A cart's 78 kg battery must draw out sideways on two telescopic slides, and it needs a tray to ride in.

The battery is 470 mm long, 320 wide and 280 high, with M8 threads in its base at ±180 and ±110 mm from its centre. The slides are 560 mm long. Their moving members are 52 mm high and face each other 338 mm apart, with their middle line 52 mm above the fixed floor beneath. They take M6 screws at ±80 and ±250 mm from their centre.

Drawn out fully, the tray hangs from the slides alone while the battery is lifted off by a hoist. Everything under and inside the tray has to pass the fixed floor and the battery without rubbing. The space is dry. Fifty trays are needed each year.

The tray spans two slides and has to be low and stiff with little effort. A channel folded from one piece of 3 mm S235, laser-cut and painted, gives floor and both walls with two bends and no weld.

It is 338 mm wide outside, to fit the slides, and 332 inside. The battery therefore has 6 mm at each side, room for the 3.3 mm heads of button screws put in from within. The underside stands 10 mm above the fixed floor, so the 8 mm heads of the battery's M8 screws pass.

The walls are 80 mm high. The slides' line lies 42 mm above the underside, which keeps the moving members on flat wall, well above the bend.

If the battery's 765 N is spread over the floor, the bending moment is 765 × 332 / 8 = 32 N m. On a section 560 × 3 mm that makes 38 MPa. The tray is as long as the slides, so all four screws on each side have wall behind them.

The part in build123d (millimetres):

```python
"""Battery tray."""

from functools import cache
from build123d import *

SHEET, BEND_R = 3, 3
BATTERY_SCREWS = [(u * 180, v * 110) for u in (-1, 1) for v in (-1, 1)]
DRAWER_L = 560
DRAWER_INSIDE = 332
DRAWER_H = 80
SLIDE_H = 76
SLIDE_SCREWS = [(x, 0) for x in (-250, -80, 80, 250)]
CLEAR = {3: 3.4, 4: 4.5, 5: 5.5, 6: 6.6, 8: 9, 10: 11, 12: 13.5, 16: 17.5, 20: 21}


def folded(points, thickness, radius):
    """The side view, as (y, z) of its middle line, of a folded strip."""
    with BuildSketch(Plane.YZ) as section:
        with BuildLine():
            FilletPolyline(*points, radius=radius + thickness / 2)
        trace(line_width=thickness)
    return section.sketch


def drawer_channel(inside, height, holes, hole_d):
    """A folded channel with the slides' holes about halfway up its walls. Its underside is z = 0."""
    middle = (inside + SHEET) / 2
    with BuildPart() as channel:
        extrude(folded([(-middle, height), (-middle, SHEET / 2), (middle, SHEET / 2), (middle, height)], SHEET, BEND_R), amount=DRAWER_L / 2, both=True)
        with Locations(*holes):
            Hole(hole_d / 2, 2 * SHEET)
        with Locations(Plane.XZ), Locations((0, height - SLIDE_H / 2)), Locations(*SLIDE_SCREWS):
            Hole(CLEAR[6] / 2, inside)
    return channel.part


@cache
def make_battery_tray():
    """The drawer that the battery is screwed to."""
    return drawer_channel(DRAWER_INSIDE, DRAWER_H, BATTERY_SCREWS, CLEAR[8])


result = make_battery_tray()
```
